A charging socket at the top of a hand-held laboratory instrument needs a cover that keeps out splashes and ethanol and can't be lost. The opening is 11.6 × 8.8 mm in a 1.6 mm wall, and widens to 11.8 mm at the seam between two housing halves, which runs 0.5 mm in front of its centre. On that seam, 8.6 mm to one side of the centre, the halves close round a 1.7 mm hole. The circuit board's edge stands 2.5 mm below the outer surface under the opening, and 4.3 mm below it under the hole. The cover must open with about 3 N from a fingernail and fold back 120° to clear the plug. We need 10,000 a year.

The cover has to seal by its own squeeze and bend at every charge, so it is one moulding in TPE. Its plug is 12.0 × 9.0 mm, which gives 0.1 to 0.2 mm of squeeze a side. It reaches in 1.4 mm and stays clear of the board.

A 0.8 mm flange covers the edge of the opening on three sides and runs on as a strap, thin enough to fold. The strap ends in a stud with a 1.6 mm neck and a 2.6 mm head. The head can't pass the 1.7 mm hole once the halves are closed round the neck, so no glue or screw is needed. The stud reaches in 3.1 mm and ends 1.2 mm short of the board's edge there.

An upright tab, 8 mm wide, stands 3.2 mm above the flange for the fingernail. It sits on the edge away from the seam.

The model, in FreeCAD:

```python
"""Socket cover."""

import math

import FreeCAD as App
import Part
from FreeCAD import Vector

ROWS = [(-112, 12.4, 39, 53, 73, 2.5, 2.3), (-66, 13.7, 18.5, 34.2, 55.2, 2.7, 2.3), (-36, 14.3, 5.5, 22.1, 43.7, 2.7, 2.4),
        (-24, 14.9, 0.6, 17.8, 39.4, 2.7, 2.6), (-12, 16.4, -3, 14.4, 36, 2.8, 3.1), (0, 18.7, -4.3, 11.5, 34.2, 3, 4),
        (15, 21, -4.3, 9.2, 33.5, 3.2, 5), (35, 22.2, -4.3, 8, 33.5, 3.4, 5.5), (53.5, 22.2, -4.3, 8, 33.5, 3.4, 5.5)]
SEAM = ROWS[-1][3]
WALL = 1.6
USB_W, USB_H, USB_DEPTH = 11.6, 8.8, 8.5  # room for a micro USB B plug's overmould of 10.6 x 8.5
TETHER_X, TETHER_D = 8.6, 1.6


def drawn(w, h, r, at, start, end, draft=1):
    """A rounded outline carried from one depth to another, shrinking by the draft."""
    inset = abs(end - start) * math.tan(math.radians(draft))
    return Part.makeLoft([rounded(w, h, r, at, -start),
                          rounded(w - 2 * inset, h - 2 * inset, r - inset, at, -end)], True, True)


def rounded(w, h, r, at=(0, 0), z=0):
    x, y = w / 2, h / 2
    k = r * (1 - math.sqrt(0.5))

    def p(px, py):
        return Vector(at[0] + px, at[1] + py, z)

    edges = [
        Part.LineSegment(p(-x + r, -y), p(x - r, -y)),
        Part.Arc(p(x - r, -y), p(x - k, -y + k), p(x, -y + r)),
        Part.LineSegment(p(x, -y + r), p(x, y - r)),
        Part.Arc(p(x, y - r), p(x - k, y - k), p(x - r, y)),
        Part.LineSegment(p(x - r, y), p(-x + r, y)),
        Part.Arc(p(-x + r, y), p(-x + k, y - k), p(-x, y - r)),
        Part.LineSegment(p(-x, y - r), p(-x, -y + r)),
        Part.Arc(p(-x, -y + r), p(-x + k, -y + k), p(-x + r, -y)),
    ]
    return Part.Wire([e.toShape() for e in edges])


under = -WALL - 0.1
plate = Part.Face(rounded(USB_W + 2.4, USB_H + 1.4, 1.5, (0, 0.9))).extrude(Vector(0, 0, 0.8))
strap = Part.Face(rounded(7, 3, 1.4, (TETHER_X - 2, SEAM - USB_DEPTH))).extrude(Vector(0, 0, 0.8))  # the strap that it folds back on
plug = Part.Face(rounded(USB_W + 0.4, USB_H + 0.2, 0.6)).extrude(Vector(0, 0, -1.4))
tab = drawn(8, 1.6, 0.6, (-2.5, USB_H / 2 + 0.6), -0.5, -4, 2)  # the tab to pull it by

# a stud, shut in between the shells
tether_y = SEAM - USB_DEPTH
neck = Part.makeCylinder(TETHER_D / 2, -under, Vector(TETHER_X, tether_y, under))
head = Part.makeCylinder(2.6 / 2, 0.4, Vector(TETHER_X, tether_y, under - 0.4))
tip = Part.makeCone(1.2 / 2, 2.6 / 2, 1, Vector(TETHER_X, tether_y, under - 1.4))
stud = neck.multiFuse([head, tip])

result = plate.fuse(strap).removeSplitter()
for piece in (plug, tab, stud):
    result = result.fuse(piece).removeSplitter()
Part.show(result)
```
